- Closes a round pocket in the belly of an underwater robot and keeps a trim weight in it. It comes off when that weight is changed.
- Datum: centre of the pocket's flat floor, heights outward.
- The pocket is 38.3 mm across at its floor and widens outward by 1° a side.
- The belly's surface lies 6.2 mm above the floor at the centre. Across the body it curves like an ellipse of half axes 104 and 60 mm. The cover should continue it.
- The weight is a steel disc, 36 mm across, 3.04 mm thick and about 22 g. It lies on the floor. Two slots 8.3 mm wide run in from its rim to 9.85 mm from the centre, on the line across the body.
- Pilot holes for 2.2 mm tapping screws (head 4.2 x 1.8 mm) are in the floor, 14 mm either side of the centre on that line.
- Flooded on both sides, fresh and salt water.
- 4,000 a year.

Water stands on both sides, so the cover carries only the 22 g weight and knocks. I mould it in PC-ABS as a 38 mm disc. Its outside follows the belly's curve and its back is flat, so it is about 2.9 mm thick in the middle and 1.9 mm at the sides.

The back lies 3.3 mm above the pocket's floor and keeps the disc in. Two round posts, 7.8 mm across and 3.3 mm long, pass through the disc's slots and stand on the floor. The screws therefore clamp post against floor and don't bend the cover. Steel sheet varies by 0.1 mm or more: with posts of only 3.04 mm, a disc over its nominal thickness would keep them off the floor, and the screws would bend the cover. The 0.26 mm to spare makes room for such a disc, and gives one of 3.04 mm a little play. The screws' heads bear 2.5 mm above the floor, in wells 4.8 mm wide, and end about 1.3 mm below the surface.

The edge is straight and the pocket tapers, which leaves a gap of about 0.2 mm all round. There is also a shallow 4.8 mm dimple, 12 mm from the centre.

The part in CadQuery (millimetres):

```python
"""Belly cover. The origin lies on the robot's axis, 53.8 mm inward of the centre of the pocket's floor, and z points inward: heights above the floor run along -z."""

import math
import cadquery as cq

AXIS_HEIGHT = 60


def sin(degrees):
    return math.sin(math.radians(degrees))


def cos(degrees):
    return math.cos(math.radians(degrees))


def tan(degrees):
    return math.tan(math.radians(degrees))


BODY = dict(span=(-8, 366), plan=(135, 104, (2.1, 2), (3.2, 2.7)), side=(162, AXIS_HEIGHT, (2.2, 1.8), (2, 2)))
WALL = 2.5
DRAFT = 0.75
SMALL_CLEAR = 2.4
SMALL_WELL = 4.8
BELLY_Y, BELLY_D, BELLY_FLOOR_Z, BELLY_SCREWS, BELLY_DIMPLE_Y = 165, 38, -53.8, [(14, 0), (-14, 0)], 12
TRIM_T, TRIM_PLAY = 3.04, 0.26  # the play takes up the sheet's tolerance, so that the posts always reach the floor


def peg(at, d, start, end):
    """An upright round of diameter d at height start, which widens by the draft toward end."""
    length = abs(end - start)
    return cq.Solid.makeCone(d / 2, d / 2 + length * tan(DRAFT), length, cq.Vector(*at, start), cq.Vector(0, 0, end - start))


def half_size(line, y):
    """Half the width ("plan") or height ("side") of the body at station y."""
    (start, end), (at, size, ahead, astern) = BODY["span"], BODY[line]
    t, (p, q) = ((at - y) / (at - start), ahead) if y < at else ((y - at) / (end - at), astern)
    return size * max(1 - t ** p, 0) ** (1 / q)


def lofted(count=28):
    start, end = BODY["span"]
    tip = (end - start) / 500
    wires = []
    for k in range(count + 1):
        y = start + tip + (end - start - 2 * tip) * (0.9 * (1 - cos(180 * k / count)) / 2 + 0.1 * k / count)
        half_w, half_h = half_size("plan", y), half_size("side", y)
        points = [cq.Vector(half_w * sin(a), y, -half_h * cos(a)) for a in range(0, 360, 15)]
        wires.append(cq.Wire.assembleEdges([cq.Edge.makeSpline(points, periodic=True, parameters=list(range(25)))]))
    return cq.Solid.makeLoft(wires)


BELLY_SEAT_Z = BELLY_FLOOR_Z - WALL

inner_z = BELLY_FLOOR_Z - TRIM_T - TRIM_PLAY
cover = (
    cq.Workplane("XY", origin=(0, 0, -AXIS_HEIGHT - 1))
    .circle(BELLY_D / 2)
    .extrude(inner_z + AXIS_HEIGHT + 1)
    .intersect(cq.Workplane(obj=lofted()).translate((0, -BELLY_Y, 0)))
)
for at in BELLY_SCREWS:
    cover = cover.union(cq.Workplane(obj=peg(at, SMALL_WELL + 3, BELLY_FLOOR_Z, inner_z)))
for at in BELLY_SCREWS:
    cover = cover.cut(cq.Workplane(obj=peg(at, SMALL_WELL, BELLY_SEAT_Z, -AXIS_HEIGHT - 1)))
cover = cover.cut(cq.Workplane(obj=peg((0, BELLY_DIMPLE_Y), SMALL_WELL, inner_z - 1.6, -AXIS_HEIGHT - 1)))

result = (
    cover.copyWorkplane(cq.Workplane("XY", origin=(0, 0, BELLY_FLOOR_Z)))
    .pushPoints(BELLY_SCREWS)
    .hole(SMALL_CLEAR)
)
```
